Four of these pins carry a tray of pipette tips at its corners until a machine's head picks it up. Datum: top face of the plate that the pins stand on.
- The plate is 6 mm thick, with M4 threads right through. Nothing may project below it.
- The tray's underside must rest 47 mm up, as its tips hang down 40 mm.
- The tray is 9 mm high and has 6 mm corner holes. It must find the pins when it is set down 1 mm off.
- The head stops with its underside 14 mm above the tray's underside. Over each pin it has a hole 6.5 mm across and 5 mm deep.
- One pin may have to take a 30 N press on the tray, or a 10 N sideways push at the tray's underside.
- Pins are wiped with 70% ethanol.
- The yearly need is 1,200.

The tray needs a ledge 47 mm up and a guide above it. A stepped pin turned from one bar gives both, and 1,200 a year suit a lathe. Stainless 303 cuts freely and bears ethanol without a coating.

The body is 7 mm in diameter, so its shoulder reaches 0.5 mm beyond the tray's 6 mm hole all round. That ring has π/4 x (7² - 6²) = 10 mm², and a 30 N press puts 3 MPa on the tray.

Above the shoulder the pin is 5.5 mm across for 13 mm, more than the tray's height, with 0.25 mm of play at each side. It then tapers to 3.5 mm, which catches a hole that is up to 1.25 mm off. The point ends 17 mm above the shoulder, 2 mm short of the bottom of the head's hole.

The M4 stud is 6 mm long and ends flush with the plate. A 10 N push bends its 3.02 mm relief with 10 x 48.5 / 2.7 = 180 MPa, even without the shoulder's help. The steel yields at about 240 MPa.

The model, in FreeCAD:

```python
"""Tall pin."""

import FreeCAD as App
import Part
from FreeCAD import Vector

PITCH = {3: 0.5, 4: 0.7, 5: 0.8, 6: 1}  # ISO metric coarse
RELIEF = 1.5  # between a thread and its shoulder
TALL_PIN = 70
PIN_POINT = 17
SUPPORT_T = 6


def turned(*profile):
    """A piece of revolution from (diameter, z) points."""
    points = [Vector(d / 2, 0, z) for d, z in profile]
    start = Vector(0, 0, profile[0][1])
    end = Vector(0, 0, profile[-1][1])
    face = Part.Face(Part.makePolygon([start, *points, end, start]))
    return face.revolve(Vector(0, 0, 0), Vector(0, 0, 1), 360)


def stud(d, length):
    """The profile of a threaded stud under z = 0, with its chamfer and relief."""
    p = PITCH[d]
    return (d - 1.4 * p, -length), (d, 0.7 * p - length), (d, -RELIEF), (d - 1.4 * p, -RELIEF), (d - 1.4 * p, 0)


height = TALL_PIN

top = height - SUPPORT_T

result = turned(*stud(4, SUPPORT_T), (7, 0), (7, top - PIN_POINT), (5.5, top - PIN_POINT), (5.5, top - 4), (3.5, top))
Part.show(result)
```
